The rear lug of a linear actuator is aluminium, 25.8 mm thick, with a 16 mm bore, and it swings on a steel pin of 11.95 mm. This part lines the bore so that the pin doesn't wear the aluminium. The lug stands in a fork with a 26 mm gap. The load is 3 kN across the pin, reversing many times an hour, with swings of a few degrees and no regular lubrication. Play on the pin counts against the actuator's accuracy and should stay within 0.05 mm. Yearly need: 400.

The motion is slow and the load reverses, so I want a plain bearing that stands pressure and little grease. Phosphor bronze does that. Over the 12 mm bore and the 24.8 mm between its lead-ins, 3 kN makes 10 MPa.

The outside is 16.04 mm, a 0.04 mm press in the lug, and needs no other fixing. The bore is 12 mm, which leaves 0.05 mm on the pin. The press can close it by no more than about its own 0.04 mm, so the pin still enters. The length equals the lug's 25.8 mm, so nothing stands out to rub on the fork. Lead-ins of 0.5 mm at both ends, inside and out, start the press and the pin, and the bush can go in either way round. It is turned from bar with a 2 mm wall.

The part in CadQuery (millimetres):

```python
"""Lug bush."""

import cadquery as cq

EDGE = 0.5
PIN_SIZE = 12
LUG_BUSH_D = 16
FORK_GAP = 26
LUG_T = FORK_GAP - 0.2


def barrel_shape(d, length, lead=EDGE):
    """A diameter with a lead-in at each end; a negative lead-in for a bore."""
    return [(d - 2 * lead, 0), (d, abs(lead)), (d, length - abs(lead)), (d - 2 * lead, length)]


outside = barrel_shape(LUG_BUSH_D + 0.04, LUG_T)
inside = barrel_shape(PIN_SIZE, LUG_T, -EDGE)

result = (
    cq.Workplane("XZ")
    .polyline([(d / 2, z) for d, z in outside + inside[::-1]])
    .close()
    .revolve(360, (0, 0), (0, 1))
)
```
